A spraying cart's hose reel hangs at one side on a carrier between two uprights; this is the upright that also guides the reel's feed hose. It stands on a 25 mm wide rail, in a room 30 mm wide between the turning reel and the side panel. From the rail's top, two M8 bolts clamp the carrier to its near face at 150 and 206 mm, and a clip with one M4 screw holds the hose on the same face at 435 mm. The upright carries 215 N of the reel's weight, acting 74 mm inboard of its middle. Sixty are needed a year, for wet surroundings.

The load is small but offset: 215 N × 74 mm = 16 N m of sideways bending. A 25 × 25 × 2 mm tube in 304 takes it at about 13 MPa, matches the rail it is welded to, and leaves 5 mm of the 30 mm room for the reel to pass.

Its length of 455 mm is set by the clip, not the reel: the clip's hole at 435 mm needs tube around it.

Tightened M8 bolts would crush a hollow tube. The two bolt holes are therefore 12.1 mm and go through both walls, to take welded sleeves that carry the clamping force. They pierce the faces that this bending loads least. The clip needs only a 6 mm hole in the near wall for an M4 rivet nut.

The tube is sawn and drilled in a jig, so that the bolt holes match those of the other upright.

CAD program (OpenSCAD, mm):

```openscad
// Hose post.

$fn = 96;
eps = 0.01;

TUBE = 25;
TUBE_R = 3;
WALL = 2;
RIVET_HOLE = 6;
BEAM_Z = 505;  // underside of the rail, above the floor
SLEEVE_HOLE = 12.1;
POST_Z = BEAM_Z + TUBE;
TALL_POST_L = 455;
HOSE_CLIP_Z = 965;
REEL_Z = 708;
CARRIER_BOLTS = 56;
HALF = TUBE / 2;

module rounded_square(size, r) {
    offset(r = r) square(size - 2 * r, center = true);
}

module tube(length) {
    linear_extrude(length)
        difference() {
            rounded_square(TUBE, TUBE_R);
            rounded_square(TUBE - 2 * WALL, TUBE_R - WALL);
        }
}

difference() {
    tube(TALL_POST_L);

    for (side = [-1, 1])
        translate([0, HALF + eps, REEL_Z + side * CARRIER_BOLTS / 2 - POST_Z])
            rotate([90, 0, 0])
                cylinder(d = SLEEVE_HOLE, h = TUBE + 2 * eps);

    translate([0, -HALF - eps, HOSE_CLIP_Z - POST_Z])
        rotate([-90, 0, 0])
            cylinder(d = RIVET_HOLE, h = WALL + 2 + eps);
}
```
